This is the floor of a 7-inch quadcopter frame, 300 a year; everything else fastens to it. From the craft's centre, x aft and y sideways in mm, M3 bolts from below clamp four arms against its underside at (±22.5, ±23.5), (±15.5, ±4) and (0, 0), and each arm lifts with 20 N at 154 mm from the centre. Flight boards stand on M3 screws on 30.5 or 20 mm squares about the centre, and arms must slide out sideways with those screws in place. Posts of 5 mm with M3 threads stand at (-26.5, ±8.5), (29, ±11.5), (35.5, ±14.5) and (86, ±9.5). A video transmitter needs M2 on a 20 mm square about x 62, and its bracket M3 at (46.75, ±15.25). Cable ties need 2.7 mm holes at (-54.5, ±7) and (-37, ±7). Two upright 2 mm camera plates, inner faces at y ±14, have 9.45 mm slots starting at x -59.975 and a notch ending at x -42.1.

The arms hang from this plate, so I make it 2.5 mm phenolic laminate, routed in one set-up with the underside up. Ears reach out to the outer arm bolts, and the plate narrows between them. Nine 4.25 mm holes take press nuts, so the bolts need no spanner among the boards.

Arms can slide out only if no screw head stands in their way under the plate. The board holes therefore get 6.7 mm countersinks on that face, which swallow an M3 head and go 1.75 mm deep, leaving 0.75 mm of straight hole. But neighbours from the two squares are 7.42 mm apart, so only 7.42 - 6.7 = 0.72 mm of laminate is left between their countersinks at that face, and it should be at least 1.5 mm. The model still sinks both squares. Boards use one or the other, so each plate must be countersunk only for the square it is ordered with; beside the other's plain 3.2 mm holes that leaves 7.42 - 3.35 - 1.6 = 2.47 mm.

At the nose, tabs 9.5 mm long press into the 9.45 mm slots, with 0.5 mm lead-ins. Shoulders at y ±14.05 let the cage screws draw the camera plates tight. Reliefs of 1.8 mm clear the inside corners for a 1.5 mm cutter. Six windows lighten the tail, where the loads are small, and leave a 4 mm spine.

The model, in CadQuery:

```python
"""Bottom plate. Drawn underside up. The stack screws go in before the arms and lie just under that face, so an arm slides out sideways once its two bolts are drawn."""

import cadquery as cq

BOTTOM_T = 2.5
PLATE_T = 2  # camera plates
EDGE_WALL = 1.5  # least laminate beside an M3 hole or its countersink
RELIEF_D = 1.8  # corner reliefs of tabs and slots, for a 1.5 mm cutter
TAB_LEAD = 0.5
NIP = 0.05  # the cage screws draw the camera plates on the shoulders
M3_HOLE = 3.2
M2_HOLE = 2.2
SUNK_D = 6
SINK_EAR_R = SUNK_D / 2 + EDGE_WALL
STACK_SINK_D = 6.7  # takes the M3 head of DIN 7991, or that of ISO 10642, under the surface
PRESS_NUT_HOLE = 4.25
OUTER_BOLT = (22.5, 23.5)
INNER_BOLT = (15.5, 4)
STACK, SMALL_STACK = 30.5, 20  # board squares 30.5 x 30.5 and 20 x 20, both M3
FRONT_POST = (-26.5, 8.5)
MID_POST = (29, 11.5)
SHELF_POST = (35.5, 14.5)
TAIL_POST = (86, 9.5)
VIDEO_X = 62  # middle of the video transmitter's 20 x 20 square
BRACKET_HOLE = (VIDEO_X - STACK / 2, STACK / 2)
TIE_HOLES, TIE_HOLE_D = [(-54.5, 7), (-37, 7)], 2.7
CAGE_W = 28  # between the camera plates
FRONT_TAB = (-60, -50.5)
REAR_TAB_X = -42
HALF_GAP = CAGE_W / 2 + NIP  # the shoulders
TAB_END = CAGE_W / 2 + PLATE_T
WAIST, EAR = (0, 10, 16.5), (25.5, 32.5, 5.1)
BOTTOM_EDGE = [(FRONT_TAB[0], TAB_END, TAB_LEAD), (FRONT_TAB[1], TAB_END, TAB_LEAD), (FRONT_TAB[1], HALF_GAP, 0), (REAR_TAB_X, HALF_GAP, 0), (REAR_TAB_X, TAB_END, TAB_LEAD),
               (-30, TAB_END, 4), (-EAR[0], *EAR[1:]), WAIST, EAR, (29, 19.5, 4), (42.5, 17, 5), (48, 19.5, 3.2), (52, 14, 6), (84, 11, 0), (89.5, 8, 0), (86, 0, 8)]
BOTTOM_WINDOWS = [[(38, 2, 1.2), (50, 2, 1.2), (50, 5.5, 2), (47, 11, 2), (42.5, 11, 2), (38, 4.5, 1.2)],
                  [(54, 2, 1.2), (60, 2, 1.5), (64, 7, 1.2), (63.5, 10, 1.2), (56, 10.5, 2), (54, 7, 2)],
                  [(65, 2, 1.2), (81.5, 2, 1.2), (81.5, 7.5, 1.2), (76, 8, 1.5), (72, 6, 3), (68.5, 7.5, 1.5)]]


def pair(*places):
    """Each place and its mirror about the centre line."""
    return [(x, side * y) for x, y in places for side in (1, -1)]


def four(x, y):
    return pair((x, y), (-x, y))


def flipped(corners):
    return [(x, -y, r) for x, y, r in reversed(corners)]


def whole(half):
    """A symmetric outline from its half at +y."""
    return half + flipped([corner for corner in half if corner[1]])


def outline(corners):
    """A polygon whose corners each have a radius."""
    body = cq.Workplane("XY").polyline([corner[:2] for corner in corners]).close().extrude(BOTTOM_T)
    for x, y, r in corners:
        if r:
            body = body.edges("|Z").edges(cq.selectors.NearestToPointSelector((x, y, BOTTOM_T / 2))).fillet(r)
    return body


ARM_BOLTS = [*four(*OUTER_BOLT), *four(*INNER_BOLT), (0, 0)]
STACK_SCREWS = four(STACK / 2, STACK / 2)
STACK_HOLES = STACK_SCREWS + four(SMALL_STACK / 2, SMALL_STACK / 2)
POSTS = pair(FRONT_POST, MID_POST, TAIL_POST, SHELF_POST)

ears = cq.Workplane("XY").pushPoints(pair(TAIL_POST)).circle(SINK_EAR_R).extrude(BOTTOM_T)
plate = outline(whole(BOTTOM_EDGE)).union(ears)

# The sharp corners that a cutter can't reach, where the tail bosses meet the edge
plate = (
    plate.edges("|Z")
    .filter(lambda e: TAIL_POST[0] - 5 < e.Center().x < TAIL_POST[0] + 3 and abs(e.Center().y) > 5)
    .fillet(2)
)

reliefs = pair((FRONT_TAB[1] + RELIEF_D / 2, HALF_GAP), (REAR_TAB_X - RELIEF_D / 2, HALF_GAP))
plate = plate.cut(cq.Workplane("XY").pushPoints(reliefs).circle(RELIEF_D / 2).extrude(BOTTOM_T))

for window in BOTTOM_WINDOWS:
    plate = plate.cut(outline(window)).cut(outline(flipped(window)))

for places, d in (
    (ARM_BOLTS, PRESS_NUT_HOLE),
    (POSTS + pair(BRACKET_HOLE), M3_HOLE),
    (pair(*TIE_HOLES), TIE_HOLE_D),
    ([(VIDEO_X + x, y) for x, y in four(SMALL_STACK / 2, SMALL_STACK / 2)], M2_HOLE),
):
    plate = plate.cut(cq.Workplane("XY").pushPoints(places).circle(d / 2).extrude(BOTTOM_T))

plate = plate.pushPoints([(x, y, BOTTOM_T) for x, y in STACK_HOLES]).cskHole(M3_HOLE, STACK_SINK_D, 90)

result = plate
```
